Please design the face of a 4U rack server case, 430 x 176 mm. Sizes are from the middle of its bottom edge; depths run back from its front.

- Two stacks of 5.25-inch bezels, each 148 x 127.1, centred at x ±128.5, z 99. Slim drive, 128 x 12.7, at z 23.2.
- USB collars 14.5 x 7 at (±30.3, 50.5); buttons 7.6 square at (±10, 56.6), with a flange 9.6 square behind; 3 mm lamps at x ±5 and ±15, z 46.
- A label, 100.6 x 29.6 x 0.5, centred at z 51, must lie flush. Two 4.2 mm clinch standoffs sit at (±44, 51).
- Air for a 76 mm fan opening at z 115.6.
- M3 threads in the wall behind, reached from the sides: depth 12.5, z 50.5 and 125.5. Flat rack ears cover the sides to depth 35. The case's sides start at depth 7.2, or 18.2 between z 7.8 and 156.2.

The panel is black and must be earthed through its screws. We build 3,000 a year.

The panel is 1.2 mm steel DC01, punched and embossed on a turret, folded and powder coated. At 3,000 a year that needs no large die. Threads and countersinks stay bare, so the screws earth it.

All four edges turn back 7 mm, which stiffens a face that is mostly openings. At the sides, tabs run on to 18 mm and carry the four M3 screws. These are countersunk, so the ears lie flat over them.

The bezel openings are 149 x 129, which leaves 0.5 mm a side and about 1 mm above and below. Sockets, buttons and lamps get 0.2 to 0.4 mm all round. The button holes are 8.4 square, so the flange can't pass.

The slim drive's opening is 13.6 mm high, which leaves 0.45 mm above and below. At 13 mm it would leave 0.15 mm, and the powder coat takes about half of that; folded parts don't line up so closely.

A recess 0.5 mm deep with a floor of 101 x 30 takes the label with 0.2 mm round it.

Air enters through four columns of 47 hexagons, 4.1 mm across flats, 27 cm² in all. The webs between them are 1.2 mm, as thick as the sheet. There are also two 3 mm holes at (±50, 100).

The part in CadQuery (millimetres):

```python
"""Front panel."""

from math import cos, radians, sin

import cadquery as cq

W = 430
H = 176
T = 1.2
SIDES = (-1, 1)
WALL = W / 2
CAP = 7
CAP_TAB, CAP_TAB_Z = 18, (8, 156)  # its tabs behind the ears
BAY_X = 128.5
BAY_Z = 99
BAY_CUT = (149, 129)  # passes three 5.25-inch bezels of 148 x 42.3
SLIM_Z, SLIM_W, SLIM_H = 23.2, 129, 13.6  # slim optical drive, 128 x 12.7
HEX, HEX_PITCH, VENT_Z, VENT_PITCH, VENT_ROWS = 4.1, 5.3, 115.6, 24.6, 16
FILTER_HOLES = [(s * 50, 100) for s in SIDES]
PAD_Z, PAD_W, PAD_H, PAD_R, PAD_T = 51, 101, 30, 2.5, 0.5  # overlay and its recess
USBS, USB_CUT = [(s * 30.3, 50.5) for s in SIDES], (15.2, 7.6)  # USB type A
KEYS = [(s * 10, 56.6) for s in SIDES]
KEY = 7.6
LAMPS, LAMP = [(x, 46) for x in (-15, -5, 5, 15)], 3
CONTROL_HOLES = [(s * 44, PAD_Z) for s in SIDES]
PANEL_SCREWS = [(0, k * 37.5) for k in SIDES]  # about the middle of each tab's screw line
SCREW_HOLE, SCREW_HEAD = 3.3, 5.4  # low countersunk heads, 120 degrees


def honeycomb(pitch, across, lines):
    """Staggered lines of holes about 0, 0; every other line has one hole less."""
    step = pitch * sin(radians(60))
    return [((i - (across - 1 - k % 2) / 2) * pitch, (k - (lines - 1) / 2) * step) for k in range(lines) for i in range(across - k % 2)]


half = WALL - 2 * T

# Front with its top and bottom flanges
inside = (
    cq.Workplane("XY", origin=(-half, T, T))
    .box(2 * half, CAP - T, H - 2 * T, centered=False)
    .edges("|X and <Y")
    .fillet(T)
)
panel = (
    cq.Workplane("XY", origin=(-half, 0, 0))
    .box(2 * half, CAP, H, centered=False)
    .edges("|X and <Y")
    .fillet(2 * T)
    .cut(inside)
)

# Front with its side flanges
inside = (
    cq.Workplane("XY", origin=(T - WALL, T, 2 * T))
    .box(W - 2 * T, CAP - T, H - 4 * T, centered=False)
    .edges("|Z and <Y")
    .fillet(T)
)
sides = (
    cq.Workplane("XY", origin=(-WALL, 0, 2 * T))
    .box(W, CAP, H - 4 * T, centered=False)
    .edges("|Z and <Y")
    .fillet(2 * T)
    .cut(inside)
)
panel = panel.union(sides)

# Tabs behind the ears
for x in (-WALL, WALL - T):
    tab = cq.Workplane("XY", origin=(x, CAP, CAP_TAB_Z[0])).box(
        T, CAP_TAB - CAP, CAP_TAB_Z[1] - CAP_TAB_Z[0], centered=False
    )
    panel = panel.union(tab)

# Countersunk screw holes in the tabs
for s in SIDES:
    seat = cq.Plane(origin=(s * WALL, 12.5, H / 2), xDir=(0, 1, 0), normal=(s, 0, 0))
    panel = (
        panel.copyWorkplane(cq.Workplane(seat))
        .pushPoints(PANEL_SCREWS)
        .cskHole(SCREW_HOLE, SCREW_HEAD, 120, depth=2.5)
    )

# Embossed recess for the overlay, with walls at 45 degrees
foot = cq.Sketch().rect(PAD_H + 2 * PAD_T, PAD_W + 2 * PAD_T).vertices().fillet(PAD_R + PAD_T)
recess = cq.Workplane("ZX", origin=(0, 0, PAD_Z)).placeSketch(foot).extrude(PAD_T, taper=45)
panel = panel.union(recess.translate((0, T, 0))).cut(recess)

# Openings for drives, USB, lamps, controls and filter
openings = (
    cq.Workplane("XZ")
    .pushPoints([(s * BAY_X, BAY_Z) for s in SIDES]).rect(*BAY_CUT)
    .pushPoints([(0, SLIM_Z)]).rect(SLIM_W, SLIM_H)
    .pushPoints(USBS).rect(*USB_CUT)
    .pushPoints(LAMPS).circle(LAMP / 2 + 0.2)
    .pushPoints(CONTROL_HOLES).circle(2.1)
    .pushPoints(FILTER_HOLES).circle(1.5)
    .extrude(-2 * T)
)
keys = (
    cq.Workplane("XZ")
    .pushPoints(KEYS)
    .rect(KEY + 0.8, KEY + 0.8)
    .extrude(-2 * T)
    .edges("|Y")
    .fillet(1.2)
)
panel = panel.cut(openings).cut(keys)

# Vents, hexagons with flats at top and bottom
vents = [((i - 1.5) * VENT_PITCH + v, VENT_Z + u) for i in range(4) for u, v in honeycomb(HEX_PITCH, VENT_ROWS, 3)]
corner = HEX / 2 / cos(radians(30))
hexagon = [(corner * cos(radians(a)), corner * sin(radians(a))) for a in range(0, 361, 60)]
grille = cq.Sketch().push(vents).polygon(hexagon)
panel = panel.cut(cq.Workplane("XZ").placeSketch(grille).extrude(-2 * T))

result = panel
```
